Most of a dispensing robot's electrics, about 2 kg, ride on the plate that closes its base from below. Service staff lower it with the feet left on. 300 a year.

Datum: plate centre; x right, y rear.
- Opening: 410 x 464. Ledges above have M4 threads at x ±192, y 0 and ±160.
- Feet: 40 across, at ±192, ±203.
- Power supply: M4 at x 80 and 130, y −105 and 45.
- Three drivers: M4 at x −130, −70, −10, y −31 and 81.
- Mains filter: M4 at x 113 and 167, y 168.
- Circuit board: M3 at x −155, −85, −15, y −165 and −85.
- Two M4 earth studs near the filter.

A fan in the rear wall, 100 left of centre, draws cooling air through the base. The plate must conduct to earth. It faces the bench, 15 below.

Earthing and cost point to bare galvanised sheet: nuts bite through zinc to the steel, and nothing needs masking or painting on a face that nobody sees. It is 2 mm thick, laser-cut and flat, 409 x 463, so it has 0.5 all round in the opening.

The feet would trap a plain rectangle. Four notches, 42 wide, run in from the side edges and end in a half circle round each foot, with 1 mm of clearance. Six screws then free the plate, and it drops straight down.

Twelve slots of 4 x 40 let air in at the front right. The fan is at the rear left, so air crosses the power supply and the drivers on its way. The slots give about 1,880 mm² of opening.

The earth studs sit at (85, 195) and (60, 172), one for the mains earth and one for the leads to the panels.

The part in CadQuery (millimetres):

```python
"""Bottom plate."""

import cadquery as cq


def pair(half, middle=0):
    return middle - half, middle + half


def row(pitch, count, middle=0):
    return [middle + pitch * (k - (count - 1) / 2) for k in range(count)]


def seats(xs, ys, at=(0, 0)):
    """Places around `at`, at every combination of the coordinates."""
    return [(at[0] + x, at[1] + y) for x in xs for y in ys]


CLEARANCE = {3: 3.4, 4: 4.5, 5: 5.5, 6: 6.6, 8: 9}
BASE_W, BASE_FRONT, BASE_REAR = 450, -4, 460
BASE_L = BASE_REAR - BASE_FRONT
SIDE_T = 20
FLOOR_T = 2
FLOOR_SCREW_X, FLOOR_SCREW_Y, FOOT_Y = 192, row(160, 3), pair(203)
FOOT_NOTCH = 42  # the feet bear on the sides, and the bottom plate comes off past them
SUPPLY_SCREWS = seats(pair(25), pair(75), at=(105, -30))
DRIVER_SCREWS = seats((-130, -70, -10), pair(56, 25))
FILTER_SCREWS = seats(pair(27), [0], at=(140, 168))  # its receptacles go on clear of a bar that crosses the base above the plate, at y 107
EARTH_STUDS = [(85, 195), (60, 172)]  # one for the inlet's earth, one for the leads to the panels
BOARD_HOLES = seats(row(70, 3), pair(40), at=(-85, -125))
FLOOR_VENTS = seats(row(10, 12, 100), [-195])

plate = (
    cq.Workplane("XY")
    .rect(BASE_W - 2 * SIDE_T - 1, BASE_L - 1)
    .extrude(-FLOOR_T)
    .edges("|Z")
    .fillet(2)
)

plate = (
    plate.faces(">Z")
    .workplane(origin=(0, 0, 0))
    .pushPoints(FLOOR_VENTS)
    .slot2D(40, 4, 90)
    .cutThruAll()
)

plate = (
    plate.faces(">Z")
    .workplane(origin=(0, 0, 0))
    .pushPoints(seats(pair(FLOOR_SCREW_X + FOOT_NOTCH / 2), FOOT_Y))
    .slot2D(2 * FOOT_NOTCH, FOOT_NOTCH)
    .cutThruAll()
)

plate = (
    plate.faces(">Z")
    .workplane(origin=(0, 0, 0))
    .pushPoints(seats(pair(FLOOR_SCREW_X), FLOOR_SCREW_Y) + SUPPLY_SCREWS)
    .hole(CLEARANCE[4])
    .faces(">Z")
    .workplane(origin=(0, 0, 0))
    .pushPoints(BOARD_HOLES)
    .hole(CLEARANCE[3])
    .faces(">Z")
    .workplane(origin=(0, 0, 0))
    .pushPoints(DRIVER_SCREWS + FILTER_SCREWS + EARTH_STUDS)
    .hole(CLEARANCE[4])
)

result = plate
```
